This piece grips a robot's welding torch and holds it off a flat arm. Heights are from the arm's top face.

- Arm: two M6 screws from below, 14 mm apart, and beyond them a 5 mm round hole and a 5 mm slot for dowels, 33 mm apart on the same line.
- Torch: its axis is 34 mm from that line, past the arm's end, upright. Its insulated shank is 36 mm in diameter, from 34 to 70 high, under a 56 mm collar that must seat at 70.
- A 5 mm dowel in the collar, 23 mm off the torch's axis, parallel to the line of screws and toward the side of the arm's slot, sets the way the neck points.
- The cable leaves the shank downward. Keep 20 mm round the torch's axis free below 40.
- Load: 130 N sideways at the torch nozzle's end, 292 mm up.
- The torch is changed with one tool.
- 60 a year.

The torch has to sit high enough for its cable to turn away underneath, so the clamp is a post with an eye at the top. Both are milled from one 6061 block in three set-ups; a joint between them would be one more place to slip.

The post is 18 x 44 mm and 70 high, and its near side stays 25 mm from the torch's axis. At its foot, with the screw and dowel holes taken off, 130 × 292 / (22 × 18² / 6) = 32 MPa.

The eye is 26 mm high with a 36 mm bore. A 3 mm slit and one M6 screw across it close the eye on the shank, so one key frees the torch. The collar rests on the top face, where its dowel enters a slot 5 mm wide and 6 long. The slot lies radially: it fixes the angle and leaves the centring to the bore.

CAD program (CadQuery, mm):

```python
"""Torch clamp. A slit eye grips the torch's insulated shank, and a dowel in the shank's collar sets the way that the neck points.
Z = 0 is the arm's underside, 12 below its top face."""

import math
import cadquery as cq

PITCH = {3: 0.5, 4: 0.7, 5: 0.8, 6: 1, 8: 1.25, 10: 1.5, 12: 1.75, 16: 2}
CLEAR = {3: 3.4, 4: 4.5, 5: 5.5, 6: 6.6, 8: 9, 10: 11, 12: 13.5, 16: 17.5}

SMALL_DOWEL = 5
SMALL_DOWEL_DEPTH = 7
DOWEL_SLOT_L = 6  # a dowel that only clocks a piece stands in a slot, which points at the fit that centres it
HOLDER_T = 12
TORCH_OFFSET = 109
TORCH_SHANK = 36
STALK_X, STALK_T, STALK_W, EYE_D, EYE_H, EYE_EAR, EYE_SLIT = 75, 18, 44, 56, 26, 28, 3
STALK_R = 3
TORCH_PIN = (TORCH_OFFSET, 23)
TORCH_SEAT = 82
EYE_Z = TORCH_SEAT - EYE_H


def polar(x, y, r, angle):
    return x + r * math.cos(angle), y + r * math.sin(angle)


# The eye's outline runs from the stalk's outer corners along tangents to the eye's circle.
corner_x, corner_y = STALK_X - STALK_T / 2 + STALK_R, STALK_W / 2 - STALK_R
run = TORCH_OFFSET - corner_x
tangent = math.acos((STALK_R - EYE_D / 2) / math.hypot(run, corner_y)) - math.atan2(corner_y, run)
corner_mid = polar(corner_x, corner_y, STALK_R, (math.pi + tangent) / 2)
corner_end = polar(corner_x, corner_y, STALK_R, tangent)
eye_start = polar(TORCH_OFFSET, 0, EYE_D / 2, tangent)

eye = (
    cq.Workplane("XY", origin=(0, 0, EYE_Z))
    .moveTo(corner_x - STALK_R, -corner_y)
    .lineTo(corner_x - STALK_R, corner_y)
    .threePointArc(corner_mid, corner_end)
    .lineTo(*eye_start)
    .threePointArc((TORCH_OFFSET + EYE_D / 2, 0), (eye_start[0], -eye_start[1]))
    .lineTo(corner_end[0], -corner_end[1])
    .threePointArc((corner_mid[0], -corner_mid[1]), (corner_x - STALK_R, -corner_y))
    .close()
    .extrude(EYE_H)
)

ear_l = EYE_D / 2 + 15
ear = (
    cq.Workplane("XY", origin=(TORCH_OFFSET, -ear_l / 2, EYE_Z))
    .rect(EYE_EAR, ear_l)
    .extrude(EYE_H)
    .edges("|Z")
    .fillet(2)
)

# Blend the ear into the eye.
eye = (
    eye.union(ear)
    .edges("|Z")
    .filter(
        lambda e: abs(abs(e.Center().x - TORCH_OFFSET) - EYE_EAR / 2) < 0.01
        and -EYE_D / 2 < e.Center().y < 0
    )
    .fillet(6)
)

slit = (
    cq.Workplane("XY", origin=(TORCH_OFFSET, -EYE_D / 2, EYE_Z))
    .rect(EYE_SLIT, EYE_D)
    .extrude(EYE_H)
)

stalk = (
    cq.Workplane("XY", origin=(STALK_X, 0, HOLDER_T))
    .rect(STALK_T, STALK_W)
    .extrude(TORCH_SEAT - HOLDER_T)
    .edges("|Z")
    .fillet(STALK_R)
)

top = cq.Workplane("XY", origin=(0, 0, TORCH_SEAT))
ear_side = cq.Workplane("YZ", origin=(TORCH_OFFSET + EYE_EAR / 2, 0, 0))
stalk_foot = cq.Workplane("YX", origin=(STALK_X, 0, HOLDER_T))

result = (
    eye.cut(slit)
    .union(stalk)
    # the shank's bore, with a lead-in at its mouth
    .copyWorkplane(top)
    .pushPoints([(TORCH_OFFSET, 0)])
    .cskHole(TORCH_SHANK, TORCH_SHANK + 1, 90)
    # the clamp screw: clear up to the slit, threaded beyond it
    .copyWorkplane(ear_side)
    .pushPoints([(-EYE_D / 2 - 8, TORCH_SEAT - EYE_H / 2)])
    .cboreHole(6, CLEAR[6], EYE_EAR / 2)
    # blind threads, and the core holes that run on under them
    .copyWorkplane(stalk_foot)
    .rarray(14, 1, 2, 1)
    .cboreHole(6 - PITCH[6], 6, 15, depth=15 + math.ceil(2 * PITCH[6]))
    .copyWorkplane(stalk_foot)
    .rarray(33, 1, 2, 1)
    .hole(SMALL_DOWEL, SMALL_DOWEL_DEPTH)
    .copyWorkplane(top)
    .pushPoints([TORCH_PIN])
    .slot2D(DOWEL_SLOT_L, SMALL_DOWEL, 90)
    .cutBlind(-SMALL_DOWEL_DEPTH)
)
```
